The steered axle of a one-tonne cart is screwed up against two of these, one at each side of the frame. All positions are from the seat's centre. Above it are the flat undersides of two channel flanges: a cross beam's, 25 to each side fore and aft, running inboard from 30 outboard; and a main beam's, from 30 to 80 outboard. From below comes the axle's foot plate, 130 fore and aft by 120 across and 15 thick, with four 13.5 holes at 88 x 73 and a 12 hole in the middle for a locating pin. Each seat takes 6 kN upward from the axle, and 2.1 kN fore and aft acting 174 below its face. The axle must come off for repair, with no access from above. Yearly need: 120.

With no access from above, the screws must find their thread in the seat itself. That sets the thickness. An M12 x 35 screw, less a 2.5 washer and the 15 foot plate, reaches 17.5 in, so a 20 mm plate gives it full thread and keeps its end off the flange above.

The fore-and-aft push makes 365 N m. Shared by two screws at 88 from the other pair, that is about 2.1 kN each, little for M12.

The outline repeats the foot plate, 130 x 120 with 10 mm corners, which leaves 21 or more from a thread's centre to the edge. A reamed 10 mm hole in the middle holds the locating pin; in the foot's 12 hole it brings the axle within 1 mm while the screws are started.

S235 is laser-cut, tumbled and welded to both flanges. Its holes are drilled and tapped, not burnt.

The model, in CadQuery:

```python
"""Steering seat."""

import cadquery as cq

SIDES = (-1, 1)  # left, right
SEAT_L = 130
SEAT_W = 120
U_BOLT_AT = 44
U_BOLT_SPAN = 73
STEERING_SEAT_T = 20
PAD_DOWEL = 10


def corners_of(w, h, centre=(0, 0)):
    return [(centre[0] + a * w / 2, centre[1] + b * h / 2) for a in SIDES for b in SIDES]


U_BOLT_SPOTS = corners_of(2 * U_BOLT_AT, U_BOLT_SPAN)

seat = (
    cq.Workplane("XY")
    .box(SEAT_L, SEAT_W, STEERING_SEAT_T, centered=(True, True, False))
    .edges("|Z")
    .fillet(10)
    .faces(">Z")
    .workplane(origin=(0, 0, 0))
    .pushPoints(U_BOLT_SPOTS)
    .hole(12)  # M12
    .faces(">Z")
    .workplane(origin=(0, 0, 0))
    .hole(PAD_DOWEL)
)

result = seat
```
